A drawing compass turns about this point, which pupils push into paper and board with up to 10 N. It is held for good in a 2.0 mm hole, 8.5 mm deep to the start of a 118 degree drill cone, in a metal foot slit along one side so that it can spring, and its tip has to stand 7.8 mm out of the foot to be level with the lead. It must stay sharp and free of rust in damp hands; 200,000 are needed each year.

Sharpness and damp together lead to a hardenable stainless steel, type 420, hardened and then ground.

The seat is 2.02 mm across, a press of 0.02 mm, which a slit foot can follow. At 16.4 mm long, the needle reaches the drill cone just as its tip stands 7.8 mm out. The push of 10 N therefore goes into the bottom of the hole and not into the press fit. The inner end is chamfered to lead in.

The point is one straight cone from 1.7 mm down to 0.05 mm, about 6 degrees to each side, so it makes a small hole. Where it meets the seat, a step of 0.16 mm is left all round. A hollow punch pushes on this shoulder and never touches the tip.

Blanks are cut off and tapered cold before pointing, which saves grinding.

The part in CadQuery (millimetres):

```python
"""Needle."""

import cadquery as cq

POINT_D, POINT_OUT = 2, 7.8  # the foot's hole, and how far the tip stands out of the foot
NEEDLE_L, NEEDLE_TIP, NEEDLE_CONE_D, NEEDLE_PRESS = 16.4, 0.05, 1.7, 0.02  # a hollow punch presses it home by the shoulder round its cone
EDGE = 0.2


def turned(*profile):
    """Revolves (radius, z) points about z."""
    return cq.Workplane("XZ").polyline(profile).close().revolve(360, (0, 0, 0), (0, 1, 0))


def needle_profile():
    r = (POINT_D + NEEDLE_PRESS) / 2
    return [(NEEDLE_TIP / 2, 0), (NEEDLE_CONE_D / 2, POINT_OUT), (r, POINT_OUT), (r, NEEDLE_L - 2 * EDGE), (r - EDGE, NEEDLE_L)]


result = turned((0, 0), *needle_profile(), (0, NEEDLE_L))
```
